A motor spindle pays off fibre from spools of different makes. This piece sits on the spindle, turns with it and centres the spool's inner end; a loose cone presses from the other side.

Datum is the front face of the spindle's bearing, which is flush with its plate. The spindle is 7.99 mm across and smooth for the first 24 mm; a 3.2 mm cross hole follows at 26 mm, and an M8 thread from 32 mm on. The bearing's inner ring is 12.5 mm across at the face; nothing else there may be touched. Spools have bores from 12 to 22 mm, and their end face should come to rest 25 to 40 mm in front of the datum.

The motor gives up to 0.6 N·m, and the loose cone presses with about 300 N. The piece must come off for bearing changes. Twelve a year, for a clean room.

One cone serves every bore. It tapers from 24 to 10 mm over 7 mm, a 45° flank, so bores of 12 to 22 mm all find a place on it. Their end faces then rest 29 to 34 mm from the bearing, inside the band asked for.

The 300 N goes into the bearing through a nose 12 mm across and 2 mm long. It meets only the inner ring and holds the 24 mm hub clear of the plate. Behind the cone is a flange of 50 x 6 mm.

The bore is reamed to 8.05 mm, so the piece slides on by hand and runs close to true. One M4 set screw in the hub drives it: 0.6 N·m at a 4 mm radius is 150 N. Loosened, it frees the piece.

All of it is round, so it is turned from 6061-T6 bar, with flange, cone and bore in one clamping, then anodised.

CAD program (build123d, mm):

```python
"""Reel flange."""

from build123d import *

Y = Vector(0, 1, 0)
Z = Vector(0, 0, 1)
FLANGE_D = 50
FLANGE_T = 6
HUB_D = 24
HUB_L = 22
HUB_NOSE = (12, 2)
FLANGE_BORE = 8.05
CONE_D = 24
CONE_TIP = 10
CONE_L = 7


def spot(point, way, along=None):
    return Location(Plane(origin=point, x_dir=along, z_dir=way))


def boss(points, way, d, length):
    with Locations(*[spot(p, way) for p in points]):
        Cylinder(d / 2, length, align=(Align.CENTER, Align.CENTER, Align.MIN))


def drill(points, way, d, depth):
    """Holes in a face that looks along way."""
    with Locations(*[spot(p, way) for p in points]):
        Cylinder(d / 2, depth, align=(Align.CENTER, Align.CENTER, Align.MAX), mode=Mode.SUBTRACT)


def cone(z, way):
    with Locations(spot((0, 0, z), way)):
        Cone(CONE_D / 2, CONE_TIP / 2, CONE_L, align=(Align.CENTER, Align.CENTER, Align.MIN))


with BuildPart() as part:
    boss([(0, 0, 0)], Z, *HUB_NOSE)  # bears on the inner ring
    boss([(0, 0, HUB_NOSE[1])], Z, HUB_D, HUB_L - HUB_NOSE[1])
    boss([(0, 0, HUB_L)], Z, FLANGE_D, FLANGE_T)
    cone(HUB_L + FLANGE_T, Z)
    drill([(0, 0, 0)], -Z, FLANGE_BORE, HUB_L + FLANGE_T + CONE_L)
    drill([(0, HUB_D / 2, HUB_L / 2)], Y, 4, HUB_D / 2)

result = part.part
```
